A press's air-operated clutch squeezes lined rings, which turn with the flywheel, against plain faces that turn with the shaft; this part is such a face, between two of the rings. All diameters are about the shaft's axis. The linings reach from 370 to 410 mm on both sides of it and are pressed on with 23 kN. It passes up to 3.2 kN m to twelve 28 mm pins, evenly spaced on a radius of 169.5 mm, and slides along them by up to 3 mm. Twelve coil springs, 52 mm across, pass through it on a radius of 126 mm, midway between the pins, and so does a 170 mm hub. It runs dry, and 48 are needed a year.

It needs two flat, hard-wearing faces and must slide freely. I choose C45 plate, laser cut and ground to 9 mm; the linings run on the bare steel.

The ring is 410 mm outside, like the linings, and 176 mm inside, 3 mm clear of the hub. Twelve 29 mm holes ride on the pins with 0.5 mm of play on each side. They end at a radius of 184 mm and the linings begin at 185 mm, so no hole breaks the friction face.

Each pin takes 3.2 kN m / 0.1695 m / 12 = 1.6 kN. On 28 x 9 mm that is 6 MPa, low enough for a plate that slides under load.

The springs pass through 56 mm holes, 2 mm clear all round. About 9 mm of steel is left between neighbouring spring holes and 10 mm inside them.

The model, in CadQuery:

```python
"""Middle plate."""

import cadquery as cq

DISC_D = 410
HUB_D = 170
LINING_ID = 370
MIDDLE_T = 9
SPRING_R = 126
POCKET_D = 54
GUIDE_PINS_N = 12
GUIDE_PIN_D = 28
GUIDE_PIN_R = (LINING_ID - GUIDE_PIN_D) / 2 - 1.5  # the pins stand 1.5 mm inside the lined rings, to centre them as the clutch is put together

result = (
    cq.Workplane("XY")
    .circle(DISC_D / 2)
    .circle((HUB_D + 6) / 2)
    .extrude(MIDDLE_T)
    .faces(">Z")
    .workplane(origin=(0, 0, 0))
    .polarArray(SPRING_R, 180 / GUIDE_PINS_N, 360, GUIDE_PINS_N)
    .hole(POCKET_D + 2)
    .faces(">Z")
    .workplane(origin=(0, 0, 0))
    .polarArray(GUIDE_PIN_R, 0, 360, GUIDE_PINS_N)
    .hole(GUIDE_PIN_D + 1)
)
```
